This part takes the blow of a ball nut at a cylinder's retracted end and spreads it over a soft tubular buffer, 40 mm outside and 22 mm inside, that also has to hold it in place. The nut's 48 mm flange arrives square to the axis, but carries screw heads 8.5 mm across and 5 mm high on a 38 mm circle that must not be struck; a 16 mm screw turns through the middle, and the barrel around it is 50 mm in bore. The blow is about 13.7 kN, up to 16 kN on the most heavily loaded cylinder, in light grease, and 360 are wanted yearly.

The only safe place to strike the flange is inside its screw heads, which begin 14.75 mm from the axis. A nose 28 mm across clears them by 0.75 mm. At 6 mm high it keeps the heads 1 mm off the disc.

With an 18 mm bore for the screw and a chamfered edge, the nose's face is 318 mm². The worst blow presses it with 50 MPa.

The disc is 44 mm across, so it covers the whole buffer, and 4 mm thick. The part of the buffer outside the nose bends it with about 136 MPa at 13.7 kN and 160 MPa at 16 kN. 6061-T6 yields at about 240 MPa, so aluminium is enough.

A spigot of 22.4 mm, 4 mm long, presses into the buffer's 22 mm bore and holds the cap without a screw. Every surface is round about one axis, so it is turned from bar in two chuckings.

CAD program (build123d, mm):

```python
"""Buffer cap."""

from build123d import *

LEAD_IN = 0.5
BLOCK_WAY = 18
BUFFER_SINK = 4
BUFFER_PRESS = 0.4
LOWER_BUFFER = (40, 22)
BUFFER_CAP_D, BUFFER_CAP_T, BUFFER_NOSE_H = 44, 4, 6     # its nose meets the nut's flange inside the screws' heads, which stay 1 clear
NUT_D = 28
UP = (Align.CENTER, Align.CENTER, Align.MIN)
CUT = Mode.SUBTRACT
CENTRE = ((0, 0),)


def boss(d, z0, z1, at=CENTRE, mode=Mode.ADD):
    with Locations(*[(x, y, z0) for x, y in at]):
        Cylinder(d / 2, z1 - z0, align=UP, mode=mode)


def bore(d, z0, z1, at=CENTRE):
    boss(d, z0, z1, at, CUT)


def spigot(d, z0, z1):
    """A round boss from z0 to z1, chamfered at z1."""
    with Locations(Pos(0, 0, z0) * Rot(0 if z1 > z0 else 180, 0, 0)):
        Cylinder(d / 2, abs(z1 - z0) - LEAD_IN, align=UP)
        with Locations((0, 0, abs(z1 - z0) - LEAD_IN)):
            Cone(d / 2, d / 2 - LEAD_IN, LEAD_IN, align=UP)


with BuildPart() as cap:
    boss(BUFFER_CAP_D, 0, BUFFER_CAP_T)
    spigot(NUT_D, BUFFER_CAP_T, BUFFER_CAP_T + BUFFER_NOSE_H)
    spigot(LOWER_BUFFER[1] + BUFFER_PRESS, 0, -BUFFER_SINK)
    bore(BLOCK_WAY, -BUFFER_SINK, BUFFER_CAP_T + BUFFER_NOSE_H)

result = cap.part
```
